One of these sits on each side of a switch hinge, where an M6 bolt squeezes two copper leaves, 18 mm wide and 1.2 mm thick, onto a blade with 430 N. It has to carry that force from a bolt head 10 mm across flats, or a split washer 11.8 mm across, out to a wide circle on the leaf, whose top edge is 9 mm above the bolt's axis. The split washer sets the force, so this piece should give very little; it may take up 4 mm of bolt length, and 60,000 are needed a year for dry indoor use.

A thin flat washer would press the leaf mainly under the bolt head. A dish carries the force to its rim, so the leaf grips the blade at a larger radius and the hinge gets more friction from the same 430 N.

I make the dish 20 mm across and 3 mm high from 0.8 mm sheet. A slope of about 25 degrees makes it stiff, which leaves the springing to the split washer. The crown is flat over about 9 mm for the bolt head, with a 6.2 mm hole.

The rim overhangs the 18 mm leaf by 1 mm at the sides and top, so it bears on arcs and not on a full circle. I accept that for the wider grip.

The material is C45 steel, blanked and dished soft, then hardened and tempered to about 46 HRC so that the rim keeps its shape, zinc plated and baked.

The part in OpenSCAD (millimetres):

```openscad
// Disc spring.

$fn = 96;

PIVOT_HOLE = 6.2;
// stiff dishes, which spread the hinge's pressure over the leaves
DISC_D = 20;
DISC_T = 0.8;
DISC_H = 3;
DISC_FLAT_D = 10.5;
DISC_R = 2;
BEND_STEPS = 12;

// The section of the dished sheet out to a radius: the flat crown lies at y = 0, and falls to y = -DISC_H under the rim.
module disc_section(reach) {
    slope = atan2(DISC_H - DISC_T, (DISC_D - DISC_FLAT_D) / 2);
    outer_r = DISC_R + DISC_T;
    bend_x = DISC_FLAT_D / 2 - outer_r * tan(slope / 2);  // where the flat crown runs into the bend
    end_y = (DISC_FLAT_D / 2 - reach) * tan(slope);

    // A point on the bend, at an angle from its top.
    function bend(radius, angle) =
        [bend_x + radius * sin(angle), radius * cos(angle) - outer_r];

    polygon([
        [0, 0],
        for (i = [0 : BEND_STEPS]) bend(outer_r, slope * i / BEND_STEPS),
        [reach, end_y],
        [reach - DISC_T * sin(slope), end_y - DISC_T * cos(slope)],
        for (i = [BEND_STEPS : -1 : 0]) bend(DISC_R, slope * i / BEND_STEPS),
        [0, -DISC_T]
    ]);
}

rotate_extrude()
    intersection() {
        disc_section(DISC_D);

        // the rim and the pivot hole
        translate([PIVOT_HOLE / 2, -DISC_H])
            square([(DISC_D - PIVOT_HOLE) / 2, 2 * DISC_H]);
    }
```
